- This part raises a press's table above the bed and passes the pressing force down.
- Datum: the ram's axis and the bed's top face; mm.
- Bed: 364.6 wide, reaching 140 ahead of the axis and 150 behind it, where the column begins. The side plates beside it end 2 lower, and the frame is 390 wide over them.
- An operator's console stands directly in front of the bed's front edge.
- Table: 470 x 300, its underside 35 above the bed and parallel to it.
- Four M12 screws pass from table to bed at x ±150, y ±105. Two 10 mm dowels stand in the bed at x ±150, y 0, and reach into the table.
- Load: 9.8 kN downward on the axis.
- It is placed with a hoist. 150 a year, in a dry workshop.

The force passes straight down in compression, so a solid block does the job. What matters is that its two large faces are parallel, because any error tilts the table. C45 plate is milled, then ground on both faces and blackened.

It measures 390 x 280 x 35 mm. The width matches the frame and supports most of the table's 470 mm. The depth starts level with the bed's front edge, against the console, and stops 10 mm short of the column.

The four 13.5 mm holes only let the M12 screws through. Position comes from the two 10 mm dowel holes, which are cut in the same set-up as the rim.

The block weighs 390 x 280 x 35 x 7.85e-6 = 30 kg. Two M10 threads, 60 mm either side of the middle, take lifting eyes, and the table covers them afterwards.

The part in OpenSCAD (millimetres):

```openscad
// Bolster. The origin lies on the ram's axis, in the block's top face, 35 above the bed.
// bed_top and table_top are heights above the floor; frame_front and axis_y are distances behind the stand's front.

$fn = 96;

SIDES = [-1, 1];
M12_CLEAR = 13.5;
frame_w = 390;
frame_front = 60;
axis_y = 200;
bed_top = 750;
table_t = 45;
table_top = 830;
table_bottom = table_top - table_t;
bolster_d = 2 * (axis_y - frame_front);
bolster_t = table_bottom - bed_top;
bolster_r = 3;
bolster_eyes = [for (s = SIDES) [s * 60, 0]];  // M10 for lifting eyes
bolster_eye_d = 10;
table_screws = [for (sx = SIDES, sy = SIDES) [sx * 150, sy * 105]];
table_dowels = [for (s = SIDES) [s * 150, 0]];
dowel_d = 10;
eps = 0.01;

module slab(w, h, z0, z1, r) {
    translate([0, 0, z0])
        linear_extrude(z1 - z0)
            offset(r)
                square([w - 2 * r, h - 2 * r], center = true);
}

// Through holes at each point, down from z = 0.
module drill(points, d, depth) {
    for (p = points)
        translate([p[0], p[1], -depth - eps])
            cylinder(d = d, h = depth + 2 * eps);
}

difference() {
    slab(frame_w, bolster_d, -bolster_t, 0, bolster_r);
    drill(table_screws, M12_CLEAR, bolster_t);
    drill(table_dowels, dowel_d, bolster_t);
    drill(bolster_eyes, bolster_eye_d, bolster_t);
}
```
